This part carries a servo motor on its machine and holds the front bearing and oil seal. Measure from the mounting face, z = 0, positive toward the shaft's tip.

- Machine: 110 H7 bore, four M8 on a 145 circle on the diagonals, 130 square pad.
- Oil seal: 24 x 40 x 7, from z = 0.5 to 7.5.
- Bearing: 62 outside, 17 wide, front face at z = -2.5. A ring behind it, held by three M3 screws on a 71 circle, must clamp it.
- Frame: joint face at z = -12, recess 121 H7 and 6.5 deep, four M6 threads on a 135 circle from 59 degrees, and a 3 mm pin, 2.4 proud, at radius 65.5 and 64.5 degrees.
- Winding: starts at z = -18.5, between radii 41 and 55.

The bearing brings 1,560 N radial and up to 552 N outward; peak torque is 16.2 N m. Oil and coolant splash it, and the frame joint must be watertight. We need 12,000 a year.

The bearing seat, the pilot and the frame's spigot must share one axis, and the rest is only structure. That suits a die casting in A380, turned on both sides.

The pilot is 109.98 across and 6 high. The bearing's seat is 16.7 deep for a 17 wide ring, so the ring stands 0.3 proud and the clamp bears on it, not on the casting. The spigot fits the recess line to line and carries an O-ring groove 1.2 deep for 1.5 cord.

Between hub and rim I leave a 4.5 mm web with six ribs. Pockets from the mounting face core out the thick rim, but leave a boss round each frame screw and a rib to each bolt pad. The M6 heads sit in counterbores 6.5 deep, half a millimetre under the mounting face. The three M3 holes are blind. Bolt holes and bores are cored with draft, so the drills and tools only finish them.

CAD program (CadQuery, mm):

```python
"""Front flange."""

import math
import cadquery as cq


def polar(radius, angle):
    return radius * math.cos(math.radians(angle)), radius * math.sin(math.radians(angle))


def lean(depth, angle):
    """How far a drafted wall moves over its depth."""
    return abs(depth) * math.tan(math.radians(angle))


def pattern(radius, count, start=0):
    return [polar(radius, start + 360 * k / count) for k in range(count)]


def corners(pitch):
    return [(x * pitch / 2, y * pitch / 2) for x, y in ((1, 1), (-1, 1), (-1, -1), (1, -1))]


STOCK = 0.5  # on cast faces that are machined
DRAFT = 1.5
CORE_DRAFT = 3
LEAD_IN = 0.5
PITCH = {2: 0.4, 2.5: 0.45, 3: 0.5, 4: 0.7, 5: 0.8, 6: 1.0}
CLEARANCE = {2: 2.2, 2.5: 2.7, 3: 3.4, 4: 4.5, 6: 6.6}
PILOT_HEIGHT = 6
FRAME_FRONT = -12
SQUARE, CORNER_D = 130, 165
PILOT_D, PILOT_WALL = 109.98, 5
MOUNT_D, MOUNT_PCD = 9, 145
EAR_THICKNESS, PAD_FROM, PAD_TO = 7.5, 44, 61
WEB_FRONT, WEB_REAR, RIB = -1, -5.5, 3
POCKET_FROM, POCKET_TO, POCKET_FLOOR, POCKET_WALL = 57.3, 61.5, -8.3, 3.4  # in the mounting face
SEAL_D = 40
SEAL_WIDTH = 7
SEAL_TOP, HUB_STEP = 8, 1.5  # the seal's boss, and the step over the bearing
SEAL_FLOOR = SEAL_TOP - SEAL_WIDTH - 0.5
SEAL_HUB_D, FRONT_HUB_D, THROAT_D = 49, 70, 36
RETAINER_PCD, RETAINER_BOSS_D = 71, 8
RETAINER_SCREWS = pattern(RETAINER_PCD / 2, 3, 90)
RETAINER_D = 80
RETAINER_BORE = 54
RETAINER_NIP = 0.3  # even the narrowest bearing stands proud of its seat, so that the retainer clamps it
FRONT_SCREW_SEAT, TIE_COUNTERBORE = -6.5, 10.5
FRONT_BEARING = (25, 62, 17, 36.6)
FRONT_SEAT = -2.5  # front face of the bearing
COLLAR_FRONT = FRONT_SEAT - FRONT_BEARING[2]
ARM = 83
WAIST_D = 129
TIE_PCD, TIE_ANGLE = 135, 59
TIE_SCREWS = pattern(TIE_PCD / 2, 4, TIE_ANGLE)
SPIGOT_D, SPIGOT_LENGTH, SPIGOT_WALL = 121, 6, 4  # H7/k6, line to line
CLOCK_PIN = polar(65.5, 64.5)
CLOCK_D = 3
CLOCK_PROUD = 2.4
CLOCK_HOLE = (CLOCK_D + 0.2, CLOCK_PROUD + 0.4)
GLAND_DEPTH = 1.2
GLAND_WIDTH = 2.15
GLAND_LAND = 1.5
BLIND_THREAD, BLIND_DRILL = 8, 9.5  # M3 holes for the ring that clamps the bearing


def turned(points):
    """A solid of (radius, z) points, revolved about z."""
    return cq.Workplane("XZ").polyline(points).close().revolve(360, (0, 0, 0), (0, 1, 0))


def cast_turned(points, radius=0.6):
    """The same with its inside corners rounded, as a die leaves them."""
    turns = [(b[0] - a[0]) * (c[1] - b[1]) - (b[1] - a[1]) * (c[0] - b[0]) for a, b, c in zip([points[-1], *points], points, [*points[1:], points[0]])]
    sense = sum(a[0] * b[1] - b[0] * a[1] for a, b in zip(points, [*points[1:], points[0]]))
    inside = [p for p, turn in zip(points, turns) if turn * sense < 0]
    section = cq.Sketch().polygon([p[:2] for p in [*points, points[0]]])
    for p in inside:
        corner = cq.selectors.NearestToPointSelector((p[0], p[1], 0))
        section = section.reset().vertices(corner).fillet(p[2] if len(p) > 2 else radius)
    return cq.Workplane("XZ").placeSketch(section.reset()).revolve(360, (0, 0, 0), (0, 1, 0))


def drafted(outline, z, depth, angle=CORE_DRAFT):
    """Solids that run down from z, narrowing by the draft angle."""
    solids = []
    for wire in outline.wires().vals():
        end = wire.offset2D(-lean(depth, angle), "intersection")[0]
        solids.append(cq.Solid.makeLoft([wire.translate(cq.Vector(0, 0, z)), end.translate(cq.Vector(0, 0, z - depth))]))
    return cq.Workplane(obj=cq.Compound.makeCompound(solids))


def spigot_line(diameter, root, way, length):
    """A spigot with its O-ring groove, from the root to the tip."""
    r = diameter / 2
    floor, near, far = r - GLAND_DEPTH, root + way * GLAND_LAND, root + way * (GLAND_LAND + GLAND_WIDTH)
    tip = root + way * length
    return [(r, root), (r, near), (floor, near), (floor, far), (r, far), (r, tip - way * LEAD_IN), (r - LEAD_IN, tip)]


def tapped_hole(size, thread, drill, point=31):
    """A blind tapped hole that enters at z = 0 and runs down, ending in the drill's point."""
    core = (size - PITCH[size]) / 2
    return turned([(0, 0), (size / 2, 0), (size / 2, -thread), (core, -thread), (core, -drill), (0, -drill - lean(core, point))])


def clock_hole(z):
    """The blind hole in the flange's joint face that takes the frame's pin."""
    diameter, depth = CLOCK_HOLE
    return cq.Workplane("XY", origin=(*CLOCK_PIN, z)).circle(diameter / 2).extrude(depth)


FRONT_HUB_END = COLLAR_FRONT + RETAINER_NIP
FRONT_BORE_R = FRONT_BEARING[1] / 2 + 0.005
FRONT_SPIGOT = spigot_line(SPIGOT_D, FRAME_FRONT, -1, SPIGOT_LENGTH)
SEAL_LINE = [(SEAL_D / 2 + LEAD_IN, SEAL_TOP), (SEAL_D / 2, SEAL_TOP - 2 * LEAD_IN), (SEAL_D / 2, SEAL_FLOOR), (THROAT_D / 2, SEAL_FLOOR)]
PILOT_LINE = [(SEAL_HUB_D / 2 + 2, SEAL_TOP), (SEAL_HUB_D / 2 + 2, PILOT_HEIGHT),
              (PILOT_D / 2 - LEAD_IN, PILOT_HEIGHT), (PILOT_D / 2, PILOT_HEIGHT - LEAD_IN), (PILOT_D / 2, 0), (CORNER_D / 2 + 1, 0)]
FRONT_BORE_LINE = [(FRONT_BORE_R + LEAD_IN, FRONT_HUB_END), (FRONT_BORE_R, FRONT_HUB_END + LEAD_IN), (FRONT_BORE_R, FRONT_SEAT),
                   (RETAINER_BORE / 2, FRONT_SEAT), (RETAINER_BORE / 2, FRONT_SEAT + 0.5), (THROAT_D / 2, FRONT_SEAT + 0.5)]


def pocket_outline(inset=0, radius=0.8):
    """The pocket on the +y side, with its walls moved inwards."""
    half, end = ARM / 2 - POCKET_WALL - inset, SQUARE / 2 - POCKET_WALL - inset
    inner, outer = POCKET_FROM + inset, POCKET_TO - inset
    boss, rib = TIE_COUNTERBORE / 2 + 2.2 + inset, (RIB - 0.5) / 2 + inset
    x, y = TIE_SCREWS[0]
    nook = math.sqrt(outer**2 - half**2)  # where the arm meets the waist
    from_inner = 45 + math.degrees(math.asin(rib / inner))
    from_outer = 45 + math.degrees(math.asin(rib / outer))
    middle = (from_outer + math.degrees(math.atan2(nook, half))) / 2
    return (
        cq.Workplane("XY")
        .moveTo(*polar(inner, from_inner))
        .lineTo(*polar(outer, from_outer))
        .threePointArc(polar(outer, middle), (half, nook))
        .lineTo(half, y - math.sqrt(boss**2 - (half - x) ** 2))
        .threePointArc(
            (x - boss * math.sqrt(0.5), y - boss * math.sqrt(0.5)),
            (x - math.sqrt(boss**2 - (end - y) ** 2), end),
        )
        .lineTo(-half, end)
        .lineTo(-half, nook)
        .threePointArc(polar(outer, 180 - middle), polar(outer, 180 - from_outer))
        .lineTo(*polar(inner, 180 - from_inner))
        .threePointArc((0, inner), polar(inner, from_inner))
        .close()
        .extrude(1)
        .edges("|Z")
        .filter(lambda e: abs(e.Center().y - nook) < 0.01)
        .fillet(radius + inset)
        .edges("|Z")
        .filter(lambda e: abs(e.Center().y - nook) > 1)
        .fillet(radius - inset)
        .faces("<Z")
        .wires()
        .val()
    )


def flange_pockets():
    """They core out the rim from the mounting face, and leave a boss round each frame screw and a rib to each bolt pad."""
    mouth = pocket_outline().translate(cq.Vector(0, 0, STOCK))
    floor = pocket_outline(lean(STOCK - POCKET_FLOOR, CORE_DRAFT)).translate(cq.Vector(0, 0, POCKET_FLOOR))
    pocket = cq.Workplane(obj=cq.Solid.makeLoft([mouth, floor]))
    return [pocket.rotate((0, 0, 0), (0, 0, 1), angle) for angle in (0, 90, 180, 270)]


def flange_casting():
    """The die casting, parted at its front face."""
    rear, top, boss = FRAME_FRONT - STOCK, PILOT_HEIGHT + STOCK, SEAL_TOP + STOCK
    spigot_end, hub_end = FRAME_FRONT - SPIGOT_LENGTH - STOCK, FRONT_HUB_END - STOCK
    pilot, spigot, room = PILOT_D / 2 + STOCK, SPIGOT_D / 2 + STOCK, SPIGOT_D / 2 - SPIGOT_WALL

    # Ears, arms and bolt pads, trimmed to the square with its clipped corners
    casting = (
        cq.Workplane("XY")
        .box(CORNER_D, CORNER_D, STOCK + EAR_THICKNESS, centered=(True, True, False))
        .translate((0, 0, -EAR_THICKNESS))
    )
    pads = (
        cq.Sketch()
        .push(corners(PAD_FROM + PAD_TO))
        .rect(PAD_TO - PAD_FROM, PAD_TO - PAD_FROM)
        .reset()
        .vertices()
        .fillet(2)
        .reset()
    )
    for shape in (
        cq.Workplane("XY").rect(SQUARE + 10, ARM),
        cq.Workplane("XY").rect(ARM, SQUARE + 10),
        cq.Workplane("XY").circle(WAIST_D / 2),
        pads,
    ):
        casting = casting.union(drafted(shape, -EAR_THICKNESS, -EAR_THICKNESS - rear))
    outline = (
        cq.Sketch()
        .rect(SQUARE, SQUARE)
        .circle(CORNER_D / 2, mode="i")
        .vertices()
        .fillet(5)
        .reset()
    )
    casting = casting.intersect(drafted(outline, STOCK, STOCK - rear, DRAFT))

    # Pilot ring, web, hubs and spigot
    casting = casting.cut(cq.Workplane("XY").cylinder(40, spigot - 1))
    casting = casting.union(cast_turned([
        (THROAT_D / 2 - STOCK, SEAL_FLOOR + STOCK), (SEAL_D / 2 - 0.3 - lean(SEAL_WIDTH, 3.5), SEAL_FLOOR + STOCK), (SEAL_D / 2 - 0.3, boss),
        (SEAL_HUB_D / 2, boss), (SEAL_HUB_D / 2 + lean(boss - HUB_STEP, CORE_DRAFT), HUB_STEP, 1.5), (FRONT_HUB_D / 2 - 2, HUB_STEP), (FRONT_HUB_D / 2 + 0.5, WEB_FRONT, 1.5),
        (PILOT_D / 2 - PILOT_WALL - lean(top - WEB_FRONT, CORE_DRAFT), WEB_FRONT, 1.5), (PILOT_D / 2 - PILOT_WALL, top),
        (pilot, top), (pilot + lean(PILOT_HEIGHT, 2), STOCK), (spigot + 2, STOCK), (spigot + 2, rear), (spigot + lean(SPIGOT_LENGTH, 2), rear), (spigot, spigot_end),
        (room, spigot_end), (room - lean(SPIGOT_LENGTH, CORE_DRAFT), rear - 1), (POCKET_FROM - 3.2, rear + 1.5), (POCKET_FROM - 3.5, WEB_REAR, 1),
        (FRONT_HUB_D / 2 + lean(hub_end - WEB_REAR, CORE_DRAFT), WEB_REAR, 1), (FRONT_HUB_D / 2, hub_end),
        (FRONT_BORE_R - 0.2, hub_end), (FRONT_BORE_R - 0.2 - lean(FRONT_BEARING[2], 2.3), FRONT_SEAT - 0.3), (THROAT_D / 2 - 0.3, FRONT_SEAT - 0.3)]))

    # Ribs, and bosses for the retainer's screws
    ribs = (
        cq.Workplane("XY")
        .polarArray((FRONT_HUB_D / 2 + room) / 2 - 0.5, 30, 360, 6)
        .rect(room - FRONT_HUB_D / 2 + 2, RIB + 0.3)
    )
    casting = casting.union(drafted(ribs, WEB_REAR + 1, WEB_REAR - FRAME_FRONT - 0.5))
    root = RETAINER_BOSS_D / 2 + lean(hub_end - WEB_REAR, CORE_DRAFT)
    height = WEB_REAR + 1 - hub_end
    for x, y in RETAINER_SCREWS:
        screw_boss = cq.Solid.makeCone(
            root, root - lean(height, CORE_DRAFT), height, cq.Vector(x, y, WEB_REAR + 1), cq.Vector(0, 0, -1)
        )
        casting = casting.union(cq.Workplane(obj=screw_boss))

    # Pockets in the thick corners
    for pocket in flange_pockets():
        casting = casting.cut(pocket)
    return casting


def make_front_flange():
    # Turned on both sides
    step = RETAINER_D / 2 + 2
    flange = flange_casting().intersect(
        turned([*SEAL_LINE[::-1], *PILOT_LINE, (CORNER_D / 2 + 1, FRAME_FRONT), *FRONT_SPIGOT, (step, FRONT_SPIGOT[-1][1]), (step, FRONT_HUB_END), *FRONT_BORE_LINE])
    )
    flange = flange.polarArray(MOUNT_PCD / 2, 45, 360, 4).hole(MOUNT_D)
    flange = flange.pushPoints(TIE_SCREWS).cboreHole(CLEARANCE[6], TIE_COUNTERBORE, -FRONT_SCREW_SEAT)
    screw_hole = tapped_hole(3, BLIND_THREAD, BLIND_DRILL).rotate((0, 0, 0), (1, 0, 0), 180)
    for x, y in RETAINER_SCREWS:
        flange = flange.cut(screw_hole.translate((x, y, FRONT_HUB_END)))
    return flange.cut(clock_hole(FRAME_FRONT))


result = make_front_flange()
```
